Each cell of a sealed battery has a filling neck, which this part closes. It must let surplus gas out and keep air from coming in. Heights are from the neck's top.

- Neck: 15.9 mm in diameter up to 3.5 mm below the top, then tapering by 10° a side to 14.7 mm. Its root is 10 mm below the top.
- A fixed ring, 8 mm outside and 5 mm inside, lies 2 mm above the neck and stops the part from blowing off.
- It must open below 20 kPa and shut again by itself.
- Acid mist, -10 to 35 °C, years without care.
- Six a battery, 300,000 a year.

A stretched rubber cap is valve and spring in one. EPDM bears acid mist and ageing.

The bore is 15.2 mm, so the neck stretches it by 4.5%. With a 0.8 mm skirt and a modulus of about 2.5 MPa, gas lifts the skirt at 2.5 x 0.045 x 0.8 / 7.9 = 0.011 MPa, or 11 kPa. That leaves room for scatter below 20 kPa, which is to be tested.

The skirt is 6.5 mm long and covers 3 mm of the neck's full diameter. The crown is 1.5 mm thick and stiffer, but it sits over the tapered tip, where the neck is smaller than the bore, and so does not hold the gas back. It leaves 0.5 mm to the stop ring, far less than the skirt's length.

The cap is compression moulded and parted at the skirt's end, which keeps flash off the sealing bore. A small chamfer there helps it on to the neck.

The model, in CadQuery:

```python
"""Valve cap. Drawn free: it is stretched over its neck, and gas lifts its skirt"""

import cadquery as cq

CAP_BORE = 15.2
CAP_WALL = 0.8
CAP_H = 8
CAP_TOP = 1.5

cap = (
    cq.Workplane("XY", origin=(0, 0, CAP_TOP))
    .circle(CAP_BORE / 2 + CAP_WALL)
    .extrude(-CAP_H)
    .faces(">Z")
    .edges()
    .fillet(CAP_WALL)
)
cap = cap.cut(cq.Workplane("XY").circle(CAP_BORE / 2).extrude(-CAP_H))
cap = (
    cap.faces("<Z")
    .edges(cq.selectors.RadiusNthSelector(0))
    .chamfer(CAP_WALL / 3)
)

result = cap
```
